Design the bottom member of a dresser's side. It joins two 50 mm square posts that stand 352 mm apart. Datum: its bottom edge, outside face, mid-length.

Each post has a groove 15.2 mm wide and 10 mm deep, starting 14 mm in from the outside face; it ends 2 mm above the datum, with 3 mm radii in its corners, and that end must not show. A 15 mm side panel stands in the same plane, its lower edge 46.5 mm up. Inside, flush with the posts, a drawer frame 18 mm thick butts against the member, its underside 22 mm up. Two 8 mm dowels stand 16 mm out of the frame, 131 mm either side of the middle and 31 mm up. Below the frame a block is held by two 4 x 50 screws, 16 mm of them in your part, at ±80 mm and 11 mm up.

The front dowel brings up to 200 N down. Heated bedrooms; 4,000 a year.

One moulded maple section does most of the work, 54 mm high and 50 mm thick. The full thickness brings the inside face flush with the posts, so the drawer frame can be glued against it without packing.

The top edge has a groove 8 mm deep and 15.2 mm wide, which takes the panel with 0.5 mm to spare below. Tenons 15 mm thick and 9.5 mm long fit the post grooves. They start 10 mm above the bottom edge, so the rail's shoulder covers the round end of each groove.

From inside I bore two 8 mm holes, 17 mm deep, for the frame's dowels. At 200 N the bearing is 200 / (8 × 16) = 1.6 MPa. Two 2.8 mm pilots, 18 mm deep, take the block's screws. The rail is painted, as its outside shows.

CAD program (CadQuery, mm):

```python
"""Lower end rail."""

import cadquery as cq

CASE_D = 452
POST = 50
END_RAIL_Z, END_RAIL_H = 178, 54
END_RAIL_T = POST  # the rail lies flush with the posts' inner faces, and takes the drawer frame
PANEL_T = 15
PANEL_RECESS = 14
GROOVE_DEPTH, END_GROOVE_DEPTH, TENON_SHOULDER = 10, 8, 10
PLAY = 0.2
NOTCH_R = 5
CLEAT_SCREWS = (-80, 80)
END_SPAN = CASE_D - 2 * POST
TENON_L = GROOVE_DEPTH - 0.5
RAIL_T = 18
FIRST_LEVEL = 218
DOWEL_D = 8
DOWEL_OUT = 16
BEARER_DOWEL_Y = 95
UNDER_H = FIRST_LEVEL - RAIL_T - END_RAIL_Z  # height of the block under the drawer frame
CASE_PILOT = 2.8
CASE_PILOT_DEPTH = 18


def end_rail_section(height):
    """Outer face at z = 0; the panel's groove opens toward y = height."""
    floor, inner = height - END_GROOVE_DEPTH, PANEL_RECESS + PANEL_T + PLAY
    return [(0, 0), (height, 0), (height, PANEL_RECESS), (floor, PANEL_RECESS), (floor, inner),
            (height, inner), (height, END_RAIL_T), (0, END_RAIL_T)]


def notches(x, y, height):
    """The two corners beyond +-x and before y, which leave a rail's shoulders."""
    return (
        cq.Workplane("XY")
        .pushPoints([(x + POST / 2, y - POST), (-x - POST / 2, y - POST)])
        .rect(POST, 2 * POST)
        .extrude(height)
        .edges("|Z")
        .fillet(NOTCH_R)
    )


BEARER_HOLES = (BEARER_DOWEL_Y - CASE_D / 2, CASE_D / 2 - BEARER_DOWEL_Y)  # along the rail, from its middle


def end_rail(height, dowel_y):
    """Grooved, tenoned, and bored for the drawer frame's dowels."""
    tenons = cq.Workplane("XY", origin=(0, 0, PANEL_RECESS)).box(
        END_SPAN + 2 * TENON_L, height - END_GROOVE_DEPTH, PANEL_T, centered=(True, False, False)
    )
    return (
        cq.Workplane("YZ")
        .polyline(end_rail_section(height))
        .close()
        .extrude(END_SPAN / 2, both=True)
        .union(tenons)
        .faces(">Z")
        .workplane(origin=(0, 0, 0))
        .pushPoints([(x, dowel_y) for x in BEARER_HOLES])
        .hole(DOWEL_D, DOWEL_OUT + 1)
    )


rail = (
    end_rail(END_RAIL_H, UNDER_H + RAIL_T / 2)
    .cut(notches(END_SPAN / 2, TENON_SHOULDER, END_RAIL_T))
    .faces(">Z")
    .workplane(origin=(0, 0, 0))
    .pushPoints([(x, UNDER_H / 2) for x in CLEAT_SCREWS])
    .hole(CASE_PILOT, CASE_PILOT_DEPTH)
)

result = rail
```
